A vacuum oven's pump hose, of 8 to 10 mm bore, is pushed onto this part at the cabinet's side. It screws into a valve inside; take the valve's end face as datum. The valve has a G1/4 thread 11.2 mm deep, sealed by a bonded ring 2 thick, 16.2 inside and 20.6 outside, which is tight at 5 N m. The cabinet's outer side is at 67 mm, with a Ø55 opening round the axis. A rubber cup closes that opening from within; its floor must rest on a step at 34.5 mm, and its collar, 8 long with a Ø10.6 hole, grips the part beyond. The passage must be at least 6 mm. A tug on the hose may pull sideways with 50 N. 1,200 a year.

From thread to hose everything is round about one axis, so I turn it from brass hexagon, 19 across flats; brass cuts fast and needs no coating. The flats cover the bonded ring's steel from 16.2 outward.

The hexagon is left 32.5 long. Its end is the step on which the rubber cup rests, and a deep socket can reach it through the opening. Beyond it runs a Ø11 tail, which the cup's collar grips and which stretches a hose of 8 to 10 bore. It ends 17 mm outside the cabinet, with one shallow groove near the tip.

The bore is Ø8 from the thread's end and Ø7.5 from the tail, drilled from both ends because the piece is 92.5 long. The thread's relief, Ø11.2 over the Ø8 bore, is the weakest place: 50 N × 84 mm gives about 41 MPa.

The model, in CadQuery:

```python
"""Hose barb. G1/4 into the valve, on a bonded seal that is tight at 5 N m; the tail takes vacuum hose of 8 to 10 mm bore.

z = 0 is the hexagon's face on the seal, 2 mm outside the valve's end face; the tail points along +z.
"""

import math
import cadquery as cq

STUB_BORE = 8
GAUGE_X = 95
G14 = 13.157
VALVE_X = GAUGE_X
UNION_END = 28
BARB_D = 11
BARB_BORE = 7.5
BARB_OUT = 17
BARB_AF = 19
BARB_HEX = 32.5
BARB_THREAD = 10.5
BARB_STEP = 34
BONDED_SEAL = (16.2, 20.6, 2)
BARB_X = VALVE_X - UNION_END - BONDED_SEAL[2]
BARB_L = BARB_X + BARB_OUT
BARB_GROOVE = (BARB_L - 4.2, BARB_L - 3)
DRILL_POINT = 140
RELIEF = (11.2, 2.5)  # root and width


def half_section(*points):
    """Radius and height of a round piece's corners, to revolve about z."""
    return cq.Workplane("XZ").polyline(points).close()


def drilled_hole(d, depth):
    """What a drill takes out below z = 0, with its point."""
    point = d / 2 / math.tan(math.radians(DRILL_POINT / 2))
    return half_section((0, -depth - point), (d / 2, -depth), (d / 2, 0), (0, 0)).revolve(360, (0, 0, 0), (0, 1, 0))


r, (low, high) = BARB_D / 2, BARB_GROOVE
root, width = RELIEF
barb = half_section(
    (0, -BARB_THREAD), (G14 / 2 - 1, -BARB_THREAD), (G14 / 2, 1 - BARB_THREAD),
    (G14 / 2, -width), (root / 2, -width), (root / 2, 0),
    (r, 0), (r, low - 1.2), (r - 0.4, low),
    (r - 0.4, high), (r, high + 0.4), (r, BARB_L - 1.5), (r - 0.7, BARB_L), (0, BARB_L),
).revolve(360, (0, 0, 0), (0, 1, 0))
hexagon = cq.Workplane("XY").polygon(6, BARB_AF / math.cos(math.radians(30))).extrude(BARB_HEX)
stub_hole = (
    drilled_hole(STUB_BORE, BARB_THREAD + BARB_STEP)
    .rotate((0, 0, 0), (1, 0, 0), 180)
    .translate((0, 0, -BARB_THREAD))
)

result = (
    barb.union(hexagon)
    .faces(">Z").workplane(origin=(0, 0, BARB_L)).hole(BARB_BORE)
    .cut(stub_hole)
)
```
